The nose of a cat toy car rests on one free roller. Please design it. It turns on a fixed steel pin, 1.5 mm across, whose centre is 6 mm above the floor. The pin sits in a fork with 3.67 mm between its cheeks; each cheek is round, 7.2 mm across, and centred on the pin. The well above the roller ends 7 mm over the pin.

The car runs at 0.78 m/s and turns on the spot, so the roller is also dragged sideways. With a cat standing on the car it carries 20 N. It works in dust and hair and gets no grease. One per car makes 200,000 a year.

Running dry on steel and sliding sideways over floors both ask for a slippery plastic, so the roller is acetal, injection moulded and parted in its middle plane.

The pin's height sets the diameter at 12 mm. At 0.78 m/s it turns at about 1,240 rpm. The rim is 3.2 mm wide, with its edges rounded to 1.5 mm so that it slides over joints and carpet in a turn instead of catching.

Only two short hubs, 3.2 mm across, run against the cheeks, with about 0.27 mm of end play in all. Round them the faces are hollowed to a 2.5 mm web, which keeps rubbing close to the pin, where it brakes least. The bore is 1.7 mm, loose enough for dust. The cat's load presses on it with 20 / (1.5 × 3.4) = 3.9 MPa.

The model, in CadQuery:

```python
"""Roller. z runs along the pin; the origin is the roller's centre, 6 above the floor."""

from math import radians, tan
import cadquery as cq

gap = 0.1  # half the flat left round the middle of the rim
roller_d = 12
roller_w = 3.2
cheek_d = 7.2
fork_w = 3.7
axle_pin_d = 1.5
roller_web = 2.5
bore_play = 0.1
end_play = 0.15

bore_r = axle_pin_d / 2 + bore_play
hub_z = fork_w / 2 - end_play
hub_r = 3.2 / 2
relief_r = (cheek_d - 1) / 2

# The faces are relieved behind the cheeks, and short hubs run against them
half = [
    (bore_r, hub_z),
    (hub_r, hub_z),
    (hub_r + (hub_z - roller_web / 2) * tan(radians(3)), roller_web / 2),
    (relief_r, roller_web / 2),
    (relief_r + (roller_w - roller_web) / 2 * tan(radians(25)), roller_w / 2),
    (roller_d / 2, roller_w / 2),
]

roller = (
    cq.Workplane("XZ")
    .polyline(half + [(r, -z) for r, z in reversed(half)])
    .close()
    .revolve(360, (0, 0), (0, 1))
    .edges(cq.selectors.RadiusNthSelector(-1))
    .fillet(roller_w / 2 - gap)
)

result = roller
```
